- Stands between a robot arm's first joint and whatever stand the arm is bolted to.
- Datum: the stand's face. It has four M8 threads on a 170 mm circle at 45°, and two 8 mm pins on the same circle at 90° and 270°, standing out 7 mm.
- The joint's mating face is 90.7 mm up. It has a spigot 85.9 mm across and 3 mm long, and a hole for a 5 mm dowel 51 mm off the axis.
- A split V-clamp holds the joint. It needs a lip 123 mm across with a 15° flank, and a 116 mm neck, 7.5 mm long in all.
- The supply connector, thread M20x1.5 and 28 mm across its hexagon's corners, enters from the side. Wires go up the middle. An M4 earth screw and an M3 wire post are needed inside.
- Tilting moment 275 N m in any direction, reversing.
- Yearly: 4,000.

The foot is a hollow cone: wide at the bolts, narrow at the clamp, and empty for the wires. From solid bar the hollow alone would be some 3.4 kg of chips, so it is forged as a cup in 6061 and then turned all over.

The base is 190 mm across with a 14 mm rim. The tilting moment pulls at most 275 / (2 x 0.085) = 1.6 kN on one M8 screw, which is light work for it. Pockets 22 mm wide, open outward, let the screw heads and a key in. One pin has a round hole; the other has a slot 3 mm longer than wide, so the pins' spacing need not be exact.

The load reverses at the clamp's neck, so its root has a 1 mm radius. A 36 mm spot face on the cone seats the connector and leaves 11 mm of wall for its thread. The face lies up to 13.5 mm deep in the cone and buries the lower side of the 9 mm high hexagon, so an open spanner finds no hold. The connector is tightened with a long 24 mm socket or box spanner, some 33 mm across, which a 30 mm face would keep out by 3 mm. Earth screw and wire post go into the roof from below, in blind holes.

The model, in CadQuery:

```python
"""Foot."""

import math
import cadquery as cq

SHOULDER_HEIGHT = 180.7
EDGE, LEAD = 0.3, 0.5  # broken edges, lead-in chamfers
NECK, LIP_HIGH, LIP_ROOT, FLANK = 7.5, 3.5, 4.5, math.tan(math.radians(15))  # neck and lip of a clamped connection
NECK_ROOT = 1  # the radius at the foot of a neck
DOWEL = 5
DOWEL_DEEP = 6
PLATE_THREAD = 9
NECK_R, PILOT_R, DOWEL_R = 58, 43, 51
LIP_R = NECK_R + LIP_HIGH
BOSS_R = 73.5  # side port
OUT = 90  # output's mating face
FOOT_R, FOOT_HIGH, FOOT_RIM, FOOT_CONE, FOOT_BORE_R = 95, SHOULDER_HEIGHT - OUT, 14, 72, 69
FOOT_CIRCLE_R, FOOT_HOLE, FOOT_POCKET, FOOT_PIN, FOOT_PIN_DEEP, FOOT_SLOT = 85, 8.5, 22, 8, 9, 3
FOOT_FLARE = 35  # of each flank of a bolt pocket
INLET_Z, INLET_X, INLET_THREAD, INLET_SPOT = 36, 80, 20, 36  # the spot face lets a 24 mm socket in
FOOT_ROOF = FOOT_HIGH - NECK - 5
EARTH_AT = (25, 44)
EARTH_DEEP = 9.5
FOOT_TIE_AT = 47, -17  # the post that the wires are tied to


def chamfered(corners):
    """A closed outline of (r, z); a third number chamfers that corner."""
    points = []
    for before, corner, after in zip(corners[-1:] + corners[:-1], corners, corners[1:] + corners[:1]):
        if len(corner) == 2:
            points.append(corner)
            continue
        for other in before, after:
            share = corner[2] / math.dist(corner[:2], other[:2])
            points.append((corner[0] + share * (other[0] - corner[0]), corner[1] + share * (other[1] - corner[1])))
    return points


def foot_profile():
    return [(FOOT_BORE_R + 6, 0, LEAD), (FOOT_R, 0, LEAD), (FOOT_R, FOOT_RIM), (BOSS_R, FOOT_CONE),
            (BOSS_R, FOOT_HIGH - NECK), (NECK_R, FOOT_HIGH - NECK), (NECK_R, FOOT_HIGH - LIP_ROOT),
            (LIP_R, FOOT_HIGH - LIP_ROOT + LIP_HIGH * FLANK), (LIP_R, FOOT_HIGH, EDGE), (PILOT_R, FOOT_HIGH, LEAD),
            (PILOT_R, FOOT_ROOF, LEAD), (FOOT_BORE_R, FOOT_ROOF, 3), (FOOT_BORE_R, FOOT_RIM)]


def foot_pocket_flank(long):
    """A point on the flank of a bolt pocket, so far from its round end."""
    flare = math.radians(FOOT_FLARE)
    return (FOOT_CIRCLE_R + long * math.cos(flare) - FOOT_POCKET / 2 * math.sin(flare),
            long * math.sin(flare) + FOOT_POCKET / 2 * math.cos(flare))


near, far = foot_pocket_flank(0), foot_pocket_flank(30)
pocket = (
    cq.Workplane("XY", origin=(0, 0, FOOT_RIM))
    .moveTo(*near)
    .lineTo(*far)
    .lineTo(far[0], -far[1])
    .lineTo(near[0], -near[1])
    .threePointArc((FOOT_CIRCLE_R - FOOT_POCKET / 2, 0), near)
    .close()
    .extrude(FOOT_CONE)
)

foot = (
    cq.Workplane("XZ")
    .polyline(chamfered(foot_profile()))
    .close()
    .revolve(360, (0, 0, 0), (0, 1, 0))
    .rotate((0, 0, 0), (0, 0, 1), 180)
)
foot = (
    foot.edges("%CIRCLE")
    .filter(lambda e: abs(e.radius() - NECK_R) < 0.01 and abs(e.Center().z - (FOOT_HIGH - NECK)) < 0.01)
    .fillet(NECK_ROOT)
)

for angle in (45, 135, 225, 315):  # bolt pockets
    foot = foot.cut(pocket.rotate((0, 0, 0), (0, 0, 1), angle))
foot = foot.cut(cq.Workplane("XY").polarArray(FOOT_CIRCLE_R, 45, 360, 4).circle(FOOT_HOLE / 2).extrude(FOOT_RIM))

# hole and slot for the locating pins
foot = foot.cut(cq.Workplane("XY").center(0, FOOT_CIRCLE_R).circle(FOOT_PIN / 2).extrude(FOOT_PIN_DEEP))
foot = foot.cut(
    cq.Workplane("XY").center(0, -FOOT_CIRCLE_R).slot2D(FOOT_SLOT + FOOT_PIN, FOOT_PIN, 90).extrude(FOOT_PIN_DEEP)
)

# seat of the arm's connector
inlet = cq.Workplane("YZ", origin=(INLET_X, 0, INLET_Z))
foot = foot.cut(inlet.circle(INLET_SPOT / 2).extrude(20))
inlet = cq.Workplane("YZ", origin=(INLET_X, 0, INLET_Z))
foot = foot.cut(inlet.circle(INLET_THREAD / 2).extrude(-20))

foot = foot.cut(cq.Workplane("XY", origin=(DOWEL_R, 0, FOOT_HIGH)).circle(DOWEL / 2).extrude(-DOWEL_DEEP))
foot = foot.cut(cq.Workplane("XY", origin=(*EARTH_AT, FOOT_ROOF)).circle(2).extrude(EARTH_DEEP))
foot = foot.cut(cq.Workplane("XY", origin=(*FOOT_TIE_AT, FOOT_ROOF)).circle(1.5).extrude(PLATE_THREAD))

result = foot
```
